When a robot's software limits fail, this part stops the shoulder joint. It is fixed to the aluminium shoulder cheek and runs in a groove in the upper arm.

Radii and angles are from the joint axis:

- Cheek face, with a Ø90 seal bore in it that must not be broken into. Below the bore the metal is 10 thick and can be reached from behind, outside a bearing boss of R51.
- The arm's face runs 2 mm away. Its groove is centred on R48, 11 wide and 13 deep.
- The groove's round ends are centred 129° each side of mid-travel. Ø14 rubber buffers are centred at 142.8°.
- The buffer must be met at 120.4° and metal at 121.6°.
- Drive torque at the stop: 178 N m. A runaway at full speed hits harder and deforms the stop; the damaged link is then replaced.
- It must be replaceable. One per arm, 400 a year.

The force is 178 ÷ 0.048 = 3.7 kN, too much to press into aluminium through a small pin, so I mill a dog from C45 with a broad foot.

The working part is a curved rib on R48, 10 wide for the 11 mm groove. Its round ends are centred 8° each side of the middle, which gives contact at the required angles. It reaches 12 into the groove, 1 short of the floor.

The foot is 36 × 16 × 5 and lies in a pocket 4.5 deep. Its end bears on about 16 × 4.5 mm: 3700 ÷ 72 = 51 MPa. It starts at R48, 3 clear of the seal bore, so the rib overhangs it inward and only about half the rib's width is rooted. That root is still about 98 mm²: 38 MPa in shear. Bending is the greater load there: half-way along the groove's flank the force acts 7.5 above the root, and 3700 × 7.5 ÷ 310 mm³ = 90 MPa. The overhang adds some twist, but C45 yields above 300.

Two M5 threads, 24 apart, take screws from behind. They resist tipping, while the pocket takes the thrust.

All these sums are for the drive's push. After a runaway at full speed the dog is replaced, and with it the link that it has damaged.

CAD program (CadQuery, mm):

```python
"""Stop dog of the shoulder joint, J2. The joint's axis is z; z = 0 is the pocket's floor, 4.5 under the cheek face, and +y points down."""

import math
import cadquery as cq

PLAY = 0.03  # comes off the foot on every side

STOP_D = 10
STOP_REACH = 12
SHOULDER_GAP = 63
J2_STOP_R = 48
DOG_FOOT, DOG_FOOT_AT, DOG_THICK, DOG_SUNK, DOG_SPREAD = (36, 16, 4), (0, 56), 5, 4.5, 8  # the J2 stop is a steel dog, let into the cheek clear of the bearing
DOG_SCREW_D = 5
DOG_SCREWS = [(12, 57), (-12, 57)]
ARM_SIDE = 61

DOG_TOP = DOG_SUNK + SHOULDER_GAP - ARM_SIDE + STOP_REACH


def arc_slot(radius, spread, width, height):
    """A slot along an arc about z, spread degrees to each side of +y."""
    s, c = math.sin(math.radians(spread)), math.cos(math.radians(spread))
    inner, outer = radius - width / 2, radius + width / 2
    tip = (radius * s + width / 2 * c, radius * c - width / 2 * s)
    return (
        cq.Workplane("XY")
        .moveTo(outer * s, outer * c)
        .threePointArc((0, outer), (-outer * s, outer * c))
        .threePointArc((-tip[0], tip[1]), (-inner * s, inner * c))
        .threePointArc((0, inner), (inner * s, inner * c))
        .threePointArc(tip, (outer * s, outer * c))
        .close()
        .extrude(height)
    )


width, height, r = DOG_FOOT

# Threads at their major diameter
foot = (
    cq.Workplane("XY")
    .center(*DOG_FOOT_AT)
    .rect(width - 2 * PLAY, height - 2 * PLAY)
    .extrude(DOG_THICK)
    .edges("|Z")
    .fillet(r - PLAY)
    .faces(">Z")
    .workplane(origin=(0, 0, DOG_THICK))
    .pushPoints(DOG_SCREWS)
    .hole(DOG_SCREW_D)
)

stop = arc_slot(J2_STOP_R, DOG_SPREAD, STOP_D, DOG_TOP - DOG_THICK).translate((0, 0, DOG_THICK))

result = foot.union(stop)
```
